Above the circuit board in a robot joint we need a carrier that anchors the wiring and gives the plastic lid something to screw to. Use the joint's axis as the datum.

It stands on three standoffs with M3 female threads at 31.25 mm radius, at 60°, 180° and 300°. The lid comes down on it with four M3 screws at 38 mm radius, at 35°, 135°, 225° and 325°; they reach 3 mm past the lid. Two 2 mm pegs on the lid, at 12 mm radius and at 0° and 225°, need locating.

Three 2.2 mm wires run radially under it along the 135° line and turn down into the centre. They must be held at 6.5 mm radius with a cable tie 2.5 mm wide and 1 mm thick, because below that point they twist by up to 175° each way. Room: a 90 mm circle, less a strip 12 mm wide at 90°, from 30 to 42 mm radius, where three leads from the board arch up through the plate's level. The loads are the wires' tug and knocks on the lid. 4,500 a year.

All the interfaces lie in one plane, so a flat plate is enough. I laser-cut it from 3 mm 5052 sheet and tap it. The thickness gives the lid's M3 screws six threads, which matches their 3 mm reach, and no inserts are needed.

A 37 mm hub carries the wiring and the peg holes. From it seven arms go only to where a screw sits: three to the standoffs with 3.4 mm holes, four to the lid's threads. At 9.5 mm wide they leave 3.2 mm of metal on each side of an M3 thread. Inner corners are rounded 1 mm. The whole plate is 85.5 mm across at most, inside the 90 mm circle. The leads at 90° rise between two arms, with 5 mm to spare.

For the tie, two windows of 5 × 6 mm leave a bridge between them, 4.4 mm wide, the width of two wires. The tie goes round bridge and wires and draws them tight against the metal, so the twist stops there. The peg holes are 2.3 mm. The plate is tumbled, because wires touch its edges.

The part in build123d (millimetres):

```python
"""Large cable plate."""

import math
from types import SimpleNamespace as Sizes
from build123d import *

SNUG = 0.005
CLEAR = {2: 2.4, 2.5: 2.9, 3: 3.4, 4: 4.5, 6: 6.6}
SOCKET_WALL = 3
COLLAR_STEP = 1.5
BAND_T = 1
HAT_T = 4.5
ADAPTER_T = 2
FLANGE_T = 4
RING_T = 6
BRAKE_L = 12
ENCODER_T = 4.5
PLATE_T = 6
OUTPUT_HUB_L = 7.4
HUB_ROOM = 0.1  # the output encoder's ring is set clear of the tube bearing, which floats on the steel tube as the warm housing grows
POST_L = 8
SHORT_POST_L = 7
POST_ANGLES = (60, 180, 300)
BOARD_T = 1.6
CABLE_PLATE_T, CABLE_HUB_R, CABLE_ARM_W = 3, 18.5, 9.5
TIE_R = 6.5
TIE_WINDOW_L = 5
TIE_WINDOW_W = 6
TUBE_PLUG_ANGLE = 135
LEAD_BEND = 4.6
PEG_HOLE = 2.3
PEG_R = 12
PEG_ANGLES = (0, 225)


def module(**given):
    """The sizes of one joint module, with the levels and radii that follow from them."""
    s = Sizes(**given)
    s.band_r = s.end_r - BAND_T
    s.socket_r = s.band_r - SOCKET_WALL
    s.collar_r = s.socket_r + COLLAR_STEP
    s.flange_z = s.ring_z - FLANGE_T
    s.adapter_z = s.flange_z - ADAPTER_T
    s.hat_z = s.adapter_z - HAT_T
    s.race_z = s.ring_z + RING_T - 30  # under the heads of the M3 x 30 gear screws
    s.front_bearing_z = s.ring_z - 1 - s.bearing.w
    s.stator_z = s.ring_z + 1
    s.stack_z = s.stator_z + s.end_turns
    s.bulkhead_z = s.stack_z + s.stack + s.end_turns + 1
    s.rear_bearing_z = s.bulkhead_z + 1
    s.brake_z = s.rear_bearing_z + s.bearing.w
    s.plate_z = s.brake_z + BRAKE_L + ENCODER_T + 0.5
    s.plate_top = s.plate_z + PLATE_T
    s.board_z = s.plate_top + POST_L
    s.cable_plate_z = s.board_z + BOARD_T + SHORT_POST_L
    s.hub_z = s.plate_top + HUB_ROOM
    s.tube_end = s.hub_z + OUTPUT_HUB_L
    s.seat_r = s.bearing.r + SNUG
    s.register_r = s.stator_r + 1
    s.pocket_r = s.brake_r + 0.5
    s.post_r = (s.pocket_r + s.tail_r) / 2
    s.lead_r = s.board_r - 0.6
    s.header_r = s.lead_r - 2 * LEAD_BEND
    return s


LARGE = module(
    r=49.5, end_r=48, belly_z=60, length=125, crown=10, branch_z=60, branch_x=63, blend=6,  # outside
    seam_z=98, slant=20, cap_screw_r=38, cap_screws=(35, 135, 225, 325),
    couplers=10, ring_z=36, front_r=44.8, rear_r=44.3,
    gear_r=45, gear_screw_r=42, gear_screws=12, hat_r=37.8, race_r=37.2,  # strain wave size 20
    spline_r=35, spline_t=7.5, spline_screw_r=31, spline_screws=16, teeth_r=25.4, cord_r=27.5,
    stator_r=34, rotor_r=21, stack=19, end_turns=5.5, can_r=37, tail_r=35,
    bearing=Sizes(r=16, w=7, split_r=11.9), brake_r=27, brake_screw_r=24, board_r=41)  # 6804
WIRE_D = 2.2
BRIDGE_W = 2 * WIRE_D


def polar(r, degrees, z=0):
    return r * math.cos(math.radians(degrees)), r * math.sin(math.radians(degrees)), z


def round_about(r, angles, z=0):
    return [polar(r, a, z) for a in angles]


s = LARGE
drilled = True

arms = [(s.post_r, a) for a in POST_ANGLES] + [(s.cap_screw_r, a) for a in s.cap_screws]
with BuildPart() as plate:
    with BuildSketch() as outline:
        Circle(CABLE_HUB_R)
        for r, angle in arms:
            SlotCenterPoint(polar(r / 2, angle)[:2], polar(r, angle)[:2], CABLE_ARM_W)
        fillet([v for v in outline.vertices() if math.hypot(v.X, v.Y) < s.post_r - 1], 1)
        with Locations(*(Rot(0, 0, TUBE_PLUG_ANGLE) * Pos(TIE_R, side * (BRIDGE_W + TIE_WINDOW_W) / 2) for side in (1, -1))):
            RectangleRounded(TIE_WINDOW_L, TIE_WINDOW_W, 1, mode=Mode.SUBTRACT)
    extrude(amount=CABLE_PLATE_T)
    with Locations(*round_about(s.post_r, POST_ANGLES)):
        Hole(CLEAR[3] / 2)
    if drilled:
        with Locations(*round_about(PEG_R, PEG_ANGLES)):
            Hole(PEG_HOLE / 2)
        with Locations(*round_about(s.cap_screw_r, s.cap_screws)):
            Hole(3 / 2)

result = plate.part
```
